A servo's plastic cover needs a bearing for the output shaft. Its seat is a bore of 8.91 mm, 3.0 mm deep, which opens at 45° to 9.6 mm at its mouth and ends at a lip with a 6.3 mm hole. The shaft's journal is glass-filled nylon, 5.96 mm across; heat, damp and a screw in its end can swell it by up to 0.04 mm. A shoulder on the shaft may touch the bearing's open end. At stall the shaft presses sideways with 115 N. It swings back and forth at up to 316° a second, between -20 and +60 °C, and nobody will oil it again. 100,000 are wanted each year.

Nobody oils it again, so the bearing should hold its own oil: porous bronze, pressed from powder, sintered, sized and oiled. At this volume the die pays, and no cutting is needed.

An outside diameter of 9.0 mm makes it 0.09 mm tight in the plastic seat. The bore is 6.05 mm as drawn, 0.09 mm over the journal. Swelling takes up to 0.04 mm of that, and pressing in closes the bore a little more, so a closer fit could seize on a hot, damp day.

The full seat depth of 3.0 mm is used. Between the chamfers 2.6 mm carries, so the pressure is 115 / (6.05 × 2.6) = 7 MPa at stall. Chamfers of 0.2 mm at all four edges help the bush to find its seat and lead the shaft through. Each ends in a flat land of 0.15 mm, because a punch with a feather edge would chip. So the outer chamfers reach only 8.7 mm across, and the land's square edge stands 0.045 mm a side over the seat; the seat's funnelled mouth leads that edge in.

CAD program (build123d, mm):

```python
"""Output bush."""

from build123d import *

journal_d = 6.05
bush_d = 9.0
bush_l = 3.0
bush_chamfer, bush_land = 0.2, 0.15


def level(z, x=0, y=0):
    return Plane(origin=(x, y, z), x_dir=(1, 0, 0), z_dir=(0, 0, 1))


with BuildPart() as bush:
    with BuildSketch():
        Circle(bush_d / 2 - bush_land)
        Circle(journal_d / 2 + bush_land, mode=Mode.SUBTRACT)
    extrude(amount=bush_l)
    chamfer(bush.edges().filter_by(GeomType.CIRCLE), bush_chamfer)
    # Each chamfer ends in a land, so that the punches have no feather edge
    with BuildSketch(level(bush_chamfer)):
        Circle(bush_d / 2)
        Circle(journal_d / 2, mode=Mode.SUBTRACT)
    extrude(amount=bush_l - 2 * bush_chamfer)

result = bush.part
```
